Between a small vehicle's hull and its camera turret sits a part that pans with the turret and carries its tilt axis. Datum: pan axis and deck top. Its foot turns in a ring of bore 38.3 with a thrust face at -4.8, under a deck with its underside at -2 and a 32.8 hole; the deck's two halves close round the foot once it stands in the ring. A servo horn drives it from below: hub 7, two arms 12 long to the centres of their 4 mm tips, top at +3, and on it a screw head 4 wide and 1.6 high. The tilt axis crosses at +30. A 9 g servo (22.8 x 12.2, tab holes 28 apart, shaft 5.3 off the middle of the case) must seat 15.2 from the turret table's right cheek, which is 19.6 out. A 3 mm pin projects from the left cheek, from 16 to 12.2 out. Tilt must stop at 11° down and 26° up against the table's underside: 7.6 above the axis 17 to 20 ahead, 4.4 above it 12 to 14 behind. Two leads with plugs up to 9.2 x 3.2 pass down through it. A side knock of 50 N acts at the tilt axis. Fifty a year.

The bearing must take the knock, and the horn only torque. So the foot has a 38 mm flange, 2.5 thick, with 0.3 of play in the ring and under the deck. The horn floats in a pocket with 0.2 round it and 0.6 above.

The servo's upright is a channel. Beside the servo window only its two flanges remain, each 2.8 x 8.4, and the knock bends them with 50 N x 16.9 mm: about 13 MPa. That acts across the layers, because the part is printed in PLA with its flange on the bed for a smooth thrust face. I therefore print it nearly solid.

The left upright, 3.5 thick, has a drilled 3.1 hole for the pin. Two arms grow from it at about 45° and meet the table at the end angles. A 10.4 x 5 slot passes the plugs. No spanner reaches the lower servo nut, so it drops into a tight slot that the servo then covers.

The part in CadQuery (millimetres):

```python
"""Tilt servo mount. About the pan axis: a flanged foot, an upright for the servo and one for the pivot and the tilt stops.
Heights count from the ground, so the deck's top lies at z = 82; the turret looks toward -x."""

import math

import cadquery as cq

M2_HOLE, M2_BORE, M2_NUT_AF = 2.3, 4.6, 4
FIT, LEAD = 0.2, 0.4  # push fit and lead-in chamfer
WALL = 2
DECK_Z = 82
SERVO_L = 22.8
SERVO_W = 12.2
SERVO_MID = -5.3
TAB_HOLES = 28
SERVO_SCREWS = (SERVO_MID - TAB_HOLES / 2, SERVO_MID + TAB_HOLES / 2)
HORN_HUB_D = 7
HORN_TIP_D = 4
HORN_ARM = 12
SERVO_END = SERVO_MID + SERVO_L / 2
ROOT_W = 3.8
ROOT_T = 1.3
SERVO_WINDOW = (SERVO_END - SERVO_L - FIT, SERVO_END + FIT)
SERVO_NOTCH, NOTCH_W = (SERVO_END, SERVO_END + ROOT_T + LEAD), ROOT_W + 0.6  # lets the lead through the window
TILT_Z = 112
TILT_RANGE = (-10, 25)
TILT_STOPS = (TILT_RANGE[0] - 1, TILT_RANGE[1] + 1)
FOOT_D = 32
FOOT_Z = 82.6
FOOT_TOP = 88
FOOT_BORE = 26
FLANGE_D, FLANGE_T, PAN_PLAY = 38, 2.5, 0.3  # plain pan bearing: the foot's flange turns in the pan mount's ring, under the decks
FLANGE_Z = DECK_Z - WALL - PAN_PLAY - FLANGE_T
HORN_DEPTH, HORN_FLOAT = 2.4, 0.6
MOUNT_T = 3
SLOT_L = 10.4
SLOT_W = 5
FOOT_SLOT = (5, -7.7)
TILT_SERVO_Y, UPRIGHT_T, UPRIGHT_W = 4.4, 8.4, 18.2
PIVOT_Y, PIVOT_T, PIVOT_W = -12, 3.5, 10
PIVOT_FREE = 3.1
POD_Z = 4.4
PART_Z = 7.6


def block(xs, ys, zs):
    size = [b - a for a, b in (xs, ys, zs)]
    return cq.Workplane("XY").box(*size).translate((sum(xs) / 2, sum(ys) / 2, sum(zs) / 2))


def horn_pocket(z, depth, grow=0):
    tip, root = HORN_TIP_D / 2 + grow, HORN_HUB_D / 2 - 0.6 + grow
    pocket = cq.Workplane("XY", origin=(0, 0, z)).circle(HORN_HUB_D / 2 + grow).extrude(depth)
    for side in (-1, 1):
        arm = [(0, -root), (side * HORN_ARM, -tip), (side * HORN_ARM, tip), (0, root)]
        pocket = (
            pocket.polyline(arm).close().extrude(depth)
            .moveTo(side * HORN_ARM, 0).circle(tip).extrude(depth)
        )
    return pocket


def stop_arm(side, angle, level, near, far):
    """An arm of the pivot's upright. Its tip meets the table's face at that level, from near to far, when the turret has tilted by angle."""
    c, s = math.cos(math.radians(angle)), math.sin(math.radians(angle))
    inner, outer = ((side * x * c + level * s, TILT_Z - side * x * s + level * c) for x in (near, far))
    root = outer[1] - 1 - (abs(outer[0]) - PIVOT_W / 2)
    arm = [(0, TILT_Z), inner, outer, (outer[0], outer[1] - 1), (side * PIVOT_W / 2, root), (0, root)]
    return cq.Workplane("XZ", origin=(0, PIVOT_Y, 0)).polyline(arm).close().extrude(PIVOT_T)


slot, back, top = SERVO_W / 2 + FIT, TILT_SERVO_Y - UPRIGHT_T, TILT_Z + SERVO_SCREWS[1] + 3
horn = FOOT_Z + HORN_DEPTH + HORN_FLOAT
base = cq.Workplane("XY", origin=(0, 0, FLANGE_Z))

flange = base.circle(FLANGE_D / 2).extrude(FLANGE_T).faces("<Z").edges().chamfer(0.3)
foot = base.circle(FOOT_D / 2).extrude(FOOT_TOP - FLANGE_Z).faces(">Z").edges().chamfer(1)
mount = flange.union(foot).cut(base.circle(FOOT_BORE / 2).extrude(FOOT_Z - FLANGE_Z))

# The upright is a channel: its flanges take a knock from the side
mount = (
    mount.union(block((-UPRIGHT_W / 2, UPRIGHT_W / 2), (back, TILT_SERVO_Y), (FOOT_TOP - 1, top)))
    .cut(block((-slot, slot), (back, TILT_SERVO_Y - MOUNT_T), (FOOT_TOP + 1, top)))
    .cut(block((-slot, slot), (back, TILT_SERVO_Y), [TILT_Z + z for z in SERVO_WINDOW]))
    .cut(block((-NOTCH_W / 2, NOTCH_W / 2), (back, TILT_SERVO_Y), [TILT_Z + z for z in SERVO_NOTCH]))
)

# No spanner reaches the lower nut: it drops into a tight slot, which the servo then covers
nut_flats, nut_tail = M2_NUT_AF + FIT / 2, 3
nut_plane = cq.Plane(
    origin=(0, TILT_SERVO_Y - MOUNT_T, TILT_Z + SERVO_SCREWS[0]), xDir=(0, 0, 1), normal=(0, -1, 0)
)
nut_slot = (
    cq.Workplane(nut_plane)
    .polygon(6, nut_flats / math.cos(math.pi / 6)).extrude(2)
    .moveTo(nut_tail / 2, 0).rect(nut_tail, nut_flats).extrude(2)
)
screws = (
    cq.Workplane("XZ", origin=(0, TILT_SERVO_Y, TILT_Z))
    .pushPoints([(0, z) for z in SERVO_SCREWS])
    .circle(M2_HOLE / 2)
    .extrude(MOUNT_T)
)
mount = (
    mount.union(block((-slot, slot), (TILT_SERVO_Y - MOUNT_T - 2, TILT_SERVO_Y), (FOOT_TOP, TILT_Z + SERVO_WINDOW[0])))
    .cut(nut_slot)
    .cut(screws)
)

pivot = cq.Workplane("XZ", origin=(0, PIVOT_Y, TILT_Z))
pivot_lead = cq.Solid.makeCone(
    PIVOT_FREE / 2 + 0.3, PIVOT_FREE / 2, 0.3,
    pnt=cq.Vector(0, PIVOT_Y - PIVOT_T, TILT_Z), dir=cq.Vector(0, 1, 0),
)
mount = (
    mount.union(block((-PIVOT_W / 2, PIVOT_W / 2), (PIVOT_Y - PIVOT_T, PIVOT_Y), (FOOT_TOP - 1, TILT_Z)))
    .union(pivot.circle(PIVOT_W / 2).extrude(PIVOT_T))
    .union(stop_arm(-1, TILT_STOPS[0], PART_Z, 17, 20))
    .union(stop_arm(1, TILT_STOPS[1], POD_Z, 12, 14))
    .cut(pivot.circle(PIVOT_FREE / 2).extrude(PIVOT_T))
    .cut(cq.Workplane(obj=pivot_lead))
)

# The horn floats in its pocket, with more play than the bearing has: the servo gives torque and carries nothing
lead_slot = (
    base.moveTo(*FOOT_SLOT).rect(SLOT_L, SLOT_W).extrude(FOOT_TOP - FLANGE_Z)
    .edges("|Z").fillet(1.2)
)
mount = (
    mount.cut(horn_pocket(FLANGE_Z, horn - FLANGE_Z, FIT))
    .cut(cq.Workplane("XY", origin=(0, 0, horn)).circle(M2_BORE / 2).extrude(1.6))
    .cut(lead_slot)
)

result = mount
```
